Design the central flange of a rotating vacuum jig. Datum: its underside and axis.

Below sits a spindle head 90 across, with a spigot 50 in diameter and 3 high, and three M8 screws at radius 34 (0, 120, 240°). A 3 mm centre plate lies flush in the top, 6.5 up: a hexagon 74.6 across flats, corners R6.3, with three round-ended tabs 8.6 wide reaching radius 46.3 at 30, 150 and 270°, each held by an M3 screw at radius 42.

Six petals, every 60° from 30°, turn on 3 mm screws 43.5 out and 11.5 up. Their ears' inner faces are 12.65 either side of the petal's centreline, with a 1.25 washer next to each. Inside, washer and nut take 4.95 per screw. A crossbar sweeps round 5.5 from the hinge axis. Level petals must rest their roots on the hub at 47.5 out, 3 to 9 up. A knock puts 195 N outward on each screw. 1e-7 mbar; 20 a year.

Twenty a year suits milling from a laser-cut ring of 304. The hexagon is 95 across flats, so each flat is the stop for a petal's root.

The flange is 6.5 thick. The seat takes 3, with 0.2 play all round, and leaves 3.5 below: enough depth for the 3 mm spigot in a 50 H7 bore with a 1.5 lead-in, and for the M3 threads. The M8 holes are 10 and run through solid metal.

Washers fix the lugs' outer faces at 11.4 from each centreline. At 4 thick they leave 14.8 between them, against 9.9 for two nuts and washers. Each lug is 8 wide and stands 8 above the flange. The 195 N acts 5 above its foot: 975 N mm on 43 mm³, or 23 MPa. The 1.5 chamfers keep its corners 4.3 from the axis, clear of the crossbar. Both lugs of a pair are drilled 3.1 in line.

CAD program (CadQuery, mm):

```python
"""Hub."""

import math

import cadquery as cq

M3 = 3
HUB_APOTHEM = 47.5
HUB_T = 6.5
REGISTER_D, REGISTER_LEAD_IN = 50, 1.5  # H7, centres the jig on the spindle head's spigot
SEAT_APOTHEM = 37.5
SEAT_R = 6.5
CENTRE_T = 3
TAB_W, TAB_AT = 9, 42  # under every second hinge
MOUNT_D, MOUNT_AT = 10, 34  # ISO 273 coarse holes for M8, through plate and hub, so that the screws clamp solid metal
PETALS = range(30, 360, 60)
FRAME_T = 6
FRAME_Z = 3  # the windows stay clear of the loading bench
HINGE_AT = 43.5
LUG_HALF, LUG_T, LUG_OVER, LUG_CHAMFER = 7.4, 4, 3, 1.5
BRACKET_T = 5
PIVOT_HOLE = 3.1
LUG_W = 2 * (HUB_APOTHEM - HINGE_AT)
HINGE_Z = FRAME_Z + FRAME_T + BRACKET_T / 2
HUB_H = HINGE_Z + LUG_OVER
SEAT_Z = HUB_T - CENTRE_T


def hexagon(apothem, height):
    return cq.Workplane("XY").polygon(6, 2 * apothem / math.cos(math.pi / 6)).extrude(height)


def seat():
    """The hub's seat with its three tab slots."""
    pocket = hexagon(SEAT_APOTHEM, CENTRE_T).edges("|Z").fillet(SEAT_R)
    slot = cq.Workplane("XY").center(TAB_AT / 2, 0).slot2D(TAB_AT + TAB_W, TAB_W).extrude(CENTRE_T)
    for angle in PETALS[::2]:
        pocket = pocket.union(slot.rotate((0, 0, 0), (0, 0, 1), angle))
    return pocket.translate((0, 0, SEAT_Z))


lug = (
    cq.Workplane("XY")
    .box(LUG_W, LUG_T, HUB_H - HUB_T, centered=(True, True, False))
    .faces(">Z")
    .edges("|Y")
    .chamfer(LUG_CHAMFER)
    .faces(">Y")
    .workplane(origin=(0, 0, HINGE_Z - HUB_T))
    .hole(PIVOT_HOLE)
)
hub = (
    hexagon(HUB_APOTHEM, HUB_T)
    .faces(">Z")
    .workplane(origin=(0, 0, 0))
    .hole(REGISTER_D)
    .faces("<Z")
    .edges("%CIRCLE")
    .chamfer(REGISTER_LEAD_IN)
    .cut(seat())
    .faces(">Z")
    .workplane(origin=(0, 0, 0))
    .polarArray(MOUNT_AT, 0, 360, 3)
    .hole(MOUNT_D)
    .polarArray(TAB_AT, PETALS[0], 360, 3)
    .hole(M3)
)
for angle in PETALS:
    for s in (-1, 1):
        hub = hub.union(
            lug.translate((HINGE_AT, s * (LUG_HALF + LUG_T / 2), HUB_T)).rotate((0, 0, 0), (0, 0, 1), angle)
        )

result = hub
```
